The base of a ceiling-hung robot arm has a belt chamber that opens toward the ceiling plate, and this part closes it against coolant mist and chips. It lies in a recess 5.5 mm deep, measured from the mounting face: a disc of Ø185 about the swivel axis, with a tail 123 wide that runs back to the base's end, 175 behind the axis. The chamber's opening is Ø152, its tunnel 100 wide. A pocket for the swivel's stop pin, open to the outside, breaks the recess's floor in front: it begins 81 ahead of the axis, and is 22 long and 112 wide. From 131 to 155 behind the axis the base is only 120 wide, so the recess has no side walls there. At the base's end the tunnel runs on into a connector box, whose front stands against that end. The floor has M4 tapped holes, four on Ø162 at ±30° and ±75° from straight ahead, and six at 62, 115 and 168 behind the axis, 55 to each side. Screw heads with lock washers stand 2.7 high and must stay below the mounting face. There is no load but its own weight; 400 are needed a year.

The lid only covers, so a flat sheet will do. The depth settles its thickness: 5.5 less 2.7 for the heads leaves 2.8. A 2 mm sheet keeps the heads 0.8 below the mounting face, so they can't hold the base off the ceiling.

It is laser cut from 5052-H32 and painted. The outline is a disc of R92 with a tail 122 wide, which leaves 0.5 to the recess's walls. Where the base is only 120 wide, the tail stands out by 1 on each side. The lid overlaps the round opening by 16 and the tunnel by 11 on each side. The seat is narrower in two places, 5 at the stop pin's pocket and 10 where the base is 120 wide, but still enough for a bed of flange sealant. At the tail's end the lid has no seat across the tunnel: the gap of 0.5 to the connector box, 100 long, must be filled with sealant too, or mist gets in. A gasket would take up height that the heads need.

Ten plain 4.5 mm holes match the tapped ones. There are no bends or countersinks, so the cut blank needs only paint.

CAD program (FreeCAD, mm):

```python
"""Base lid."""

import math
import FreeCAD as App
import Part
from FreeCAD import Vector

CLEARANCE = {3: 3.4, 4: 4.5, 5: 5.5, 6: 6.6, 10: 11}


def circle(diameter, count, start=0.0):
    """Evenly spaced places on a bolt circle."""
    turns = [math.radians(start + 360 * k / count) for k in range(count)]
    return tuple((diameter / 2 * math.cos(t), diameter / 2 * math.sin(t)) for t in turns)


NECK_HALF = 60
LID_Z, LID_T, LID_R = 5.5, 2, 92
BOX_FRONT = -175
LID_SCREWS = [*((x, way * y) for x, y in circle(162, 8, 30)[:2] for way in (1, -1)), *((x, y) for x in (-62, -115, -168) for y in (55, -55))]


def lid_outline(z):
    front, half = BOX_FRONT + 0.5, NECK_HALF + 1
    meet = -math.sqrt(LID_R**2 - half**2)  # where the straight sides run into the round
    arc = Part.Arc(Vector(meet, -half, z), Vector(LID_R, 0, z), Vector(meet, half, z))
    sides = Part.makePolygon([Vector(meet, half, z), Vector(front, half, z), Vector(front, -half, z), Vector(meet, -half, z)])
    return Part.Face(Part.Wire([arc.toShape(), *sides.Edges]))


lid = lid_outline(LID_Z - LID_T).extrude(Vector(0, 0, LID_T))
holes = [Part.makeCylinder(CLEARANCE[4] / 2, LID_T, Vector(x, y, LID_Z - LID_T)) for x, y in LID_SCREWS]

result = lid.cut(holes)
Part.show(result)
```
